The motor base holds a flooded electric motor in the middle of a thruster's nozzle. z runs downstream along the axis from the thruster's datum.

- Nozzle: throat radius 39.5. Four slots at 90 degrees, 8.4 mm wide, to radius 44.5 and z = -16, open upstream. A 2.9 mm screw comes in through each at z = -21.
- Two bushes, 7 mm outside; their flanges seat at z = -35 and -8. A 12 mm collar turns just upstream of the first.
- Stator: 11 mm bore, z = -20 to -10, windings 2 mm longer at each end.
- Rotor and propeller, 41 mm across, turn from z = -21 on.
- Nose fairing: 41 mm rim at z = -36, two 2.9 mm screws at radius 14, each at 90 degrees to the cable.
- Cable, 6.3 mm, leaves radially at z = -40, midway between two arms. Its joint with the windings lies at radius 9 to 12, 6 mm wide, and must stay dry for good.

Loads: 22 N of thrust either way and 0.28 N m. Six a year, always under water.

Arms, bearing tube and cable well in one piece would need a complicated mould. For six I print it in PA12 powder and then ream both bush seats in one pass, because they must be in line.

A tube on the axis holds the bushes. It is 13 mm across upstream and 10.8 mm where the stator is glued on. A 3.5 mm web joins it to a 41 mm rim that ends at z = -22, 1 mm short of the rotor.

Four arms run out from the rim. They are 4 mm thick, with rounded edges for the flow, and 13 mm deep at the root, so thrust bends them edgewise at only about 1 MPa. Their 8 mm ends fill the nozzle's slots and have pilot holes for thread-forming screws.

The cable joint sits in an open well that is filled with resin. The windings' ends reach it through a slot in the web, with 0.25 mm of room all round. The stator's glue must shut this slot before the resin is poured, or the resin runs out into the motor. Resin alone at the joint could let water creep along the jacket, so a snout carries it on round 13 mm of the cable.

The model, in FreeCAD:

```python
"""Motor base. Bearing tube, web, four swept arms, and the well in which the lead is potted."""

import FreeCAD as App
import Part
from FreeCAD import Vector

DUCT_ID = 79
POD_D = 41  # nose, base, propeller hub and tail cone
BASE_Z = (-36, -22)
ARM_T = 4
ARM_END_W = 8
ARM_END_R = 44.3
ARM_END_Z = (-26, -16)
ARM_SCREW_Z = -21
PILOT = 2.3
WEB_Z, CUP_D = (-31, -27.5), 36
BEARING_Z, BEARING_TUBE_D = (-35, -8), 13
BUSH_OD = 7
BUSH_FLANGE = 11
STATOR_ID = 11
STATOR_Z = (-20, -10)
NOSE_SCREW_R = 14
LEAD_D, LEAD_Z, LEAD_TURN = 6.3, -40, 45
SPLICE_R, SPLICE_W = (9, 12), 6  # joint of lead and windings
WELL_R, WELL_W, WELL_Z, WELL_WALL = (8, 15), 9, -45.5, 1.2  # the resin's room round the joint
SNOUT_R, SNOUT_BORE = 26, 8.3  # it runs on round 13 mm of the lead's jacket
SIDES = (1, -1)  # one nose screw on either side of the lead
Z_AXIS = Vector(0, 0, 1)


def barrel(d, z0, z1):
    """A cylinder on the z axis between two heights."""
    return Part.makeCylinder(d / 2, z1 - z0, Vector(0, 0, z0))


def spoke(d, x0, x1, z):
    """A cylinder along x at height z, between two radii."""
    return Part.makeCylinder(d / 2, x1 - x0, Vector(x0, 0, z), Vector(1, 0, 0))


def block(xs, ys, zs):
    """A box between two values on each axis."""
    return Part.makeBox(xs[1] - xs[0], ys[1] - ys[0], zs[1] - zs[0], Vector(xs[0], ys[0], zs[0]))


def span(middle, width):
    return middle - width / 2, middle + width / 2


def turned(shape, angle):
    """A copy turned about the z axis."""
    return shape.rotated(Vector(0, 0, 0), Z_AXIS, angle)


def slot(x, z, chord):
    """An upright slot outline, ARM_T wide, across the x axis."""
    r = ARM_T / 2
    low, high = span(z, chord - ARM_T)
    a, b = Vector(x, r, low), Vector(x, r, high)
    c, d = Vector(x, -r, high), Vector(x, -r, low)
    return Part.Wire([
        Part.LineSegment(a, b).toShape(),
        Part.Arc(b, Vector(x, 0, high + r), c).toShape(),
        Part.LineSegment(c, d).toShape(),
        Part.Arc(d, Vector(x, 0, low - r), a).toShape(),
    ])


NOSE_SCREWS = [
    App.Rotation(Z_AXIS, LEAD_TURN + s * 90).multVec(Vector(NOSE_SCREW_R, 0, 0)) for s in SIDES
]
SNOUT_D = SNOUT_BORE + 2 * 1.1
ARM_ROWS = ((19, -29, 13), (41, ARM_SCREW_Z, 9))  # radius, middle, chord

arm = Part.makeLoft([slot(r, z, chord) for r, z, chord in ARM_ROWS], True)
arm = arm.fuse(block((DUCT_ID / 2 + 0.2, ARM_END_R), span(0, ARM_END_W), ARM_END_Z))
arm = arm.fuse(spoke(6.4, 34, ARM_END_R, ARM_SCREW_Z))
arm = arm.cut(spoke(PILOT, 35.2, ARM_END_R, ARM_SCREW_Z)).removeSplitter()

base = barrel(POD_D, *BASE_Z)
base = base.cut(barrel(CUP_D, BASE_Z[0], WEB_Z[0]))
base = base.cut(barrel(CUP_D, WEB_Z[1], BASE_Z[1]))
base = base.fuse(barrel(BEARING_TUBE_D, BEARING_Z[0], STATOR_Z[0]))
stator_seat = barrel(STATOR_ID - 0.2, STATOR_Z[0], BEARING_Z[1])
top = [e for e in stator_seat.Edges if abs(e.CenterOfMass.z - BEARING_Z[1]) < 0.01]
base = base.fuse(stator_seat.makeChamfer(0.4, top))
base = base.cut(barrel(BUSH_OD, *BEARING_Z)).removeSplitter()
for i in range(4):
    base = base.fuse(turned(arm, i * 90))
for p in NOSE_SCREWS:
    base = base.fuse(barrel(9, BASE_Z[0], WEB_Z[0]).translated(p))
    base = base.cut(barrel(PILOT, BASE_Z[0], WEB_Z[1]).translated(p))
base = base.removeSplitter()

well_y = span(0, WELL_W + 2 * WELL_WALL)
for shape in (
    block((WELL_R[0] - WELL_WALL, WELL_R[1] + WELL_WALL), well_y, (WELL_Z, WEB_Z[0])),
    block((BUSH_FLANGE / 2, CUP_D / 2 + 0.5), well_y, (BEARING_Z[0] + 1, WEB_Z[0])),
    block((WELL_R[1], CUP_D / 2 + 0.5), well_y, (BASE_Z[0], WEB_Z[0])),
    spoke(SNOUT_D, WELL_R[1], SNOUT_R, LEAD_Z),
):
    base = base.fuse(turned(shape, LEAD_TURN)).removeSplitter()
for shape in (
    spoke(SNOUT_BORE, WELL_R[1] - 1, SNOUT_R - 1, LEAD_Z),
    spoke(LEAD_D + 0.2, WELL_R[1], SNOUT_R, LEAD_Z),
    block(WELL_R, span(0, WELL_W), (WELL_Z, WEB_Z[0])),
    block((SPLICE_R[0] - 0.25, SPLICE_R[1] + 0.25), span(0, SPLICE_W + 0.5), WEB_Z),
):
    base = base.cut(turned(shape, LEAD_TURN))

result = base.removeSplitter()
Part.show(result)
```
